The lid of a robot's cargo bay is drawn shut and locked by one hook, turned by a small servo.

Datum: the hook's pivot, x forward, y up; mm.

- Striker on the lid: a 5 mm round bar across the hook's plane, centre at x 0, y 18 when locked.
- The lid may stop up to 4.5 too high. The hook must still catch the bar and pull it down.
- Locked, it holds 500 N upward, and none of that may load the servo.
- Pivot: shoulder 7 across and 4 long, shared with a 0.5 washer. End play 0.3 to 0.8.
- Servo: axis in line with the pivot, drives by an M3 screw 14.5 from it.
- A 2 mm release cord pulls down 22.5 ahead of the pivot.
- It opens by swinging 55 degrees forward.
- 200 a year.

All of this lies in one plane, so the claw is a flat profile, laser-cut from 3 mm stainless 304 and tumbled. Three millimetres and the washer leave 0.5 mm of end play on the shoulder.

The hook's underside lies 20.8 mm above the pivot, 0.3 above the locked bar. Its tip reaches back 16 mm, so it is 26.2 mm from the pivot. That difference, less the tip's rounding, lets it catch a bar 4.5 mm high and draw it down as it turns.

Locked, the pull passes straight through the pivot and gives the servo no torque. The hook's shank is 9.5 mm wide and stands 8.25 mm beside the pull: 4.1 N m of bending and 500 N of tension make about 110 MPa.

The tail has a slot of 5 x 3.3 mm for the servo's screw, long toward the pivot, so the two axes needn't match exactly. A 3 mm hole takes the cord.

The part in CadQuery (millimetres):

```python
"""Claw. Its long hook draws the striker down by 4.5 mm as it closes; the lid's pull then runs through its pivot. The tail takes servo and release cord."""

import cadquery as cq

CLAW_T = 3
CLAW_R = 18
HORN_R = 14.5
CLAW_PIVOT = 7
CLAW_PLAY = 0.1
CLAW_REACH = 16
CORD_R = 22.5
STRIKER_D = 5


def outline(*points):
    """A plate with its corners rounded by the third number of a point."""
    plate = cq.Workplane("XY").polyline([p[:2] for p in points]).close().extrude(CLAW_T)
    for p in points:
        if len(p) > 2:
            corner = cq.selectors.NearestToPointSelector((*p[:2], CLAW_T / 2))
            plate = plate.edges("|Z").edges(corner).fillet(p[2])
    return plate


throat, mouth = STRIKER_D / 2 + 1, CLAW_R + STRIKER_D / 2 + 0.3
hook = outline((throat, 0), (13, 0), (13, mouth + 8, 8), (-CLAW_REACH, mouth + 6, 2), (-CLAW_REACH, mouth, 2), (throat, mouth, 1.5))
hub = cq.Workplane("XY").circle(9).extrude(CLAW_T)
tail = cq.Workplane("XY").moveTo(CORD_R / 2 - 0.75, 0).slot2D(CORD_R + 10.5, 12).extrude(CLAW_T)
holes = (
    cq.Workplane("XY")
    .circle(CLAW_PIVOT / 2 + CLAW_PLAY)
    .moveTo(HORN_R, 0)
    .slot2D(5, 3.3)
    .moveTo(CORD_R, 0)
    .circle(1.5)
    .extrude(CLAW_T)
)
claw = hook.union(hub).union(tail).cut(holes)

result = claw
```
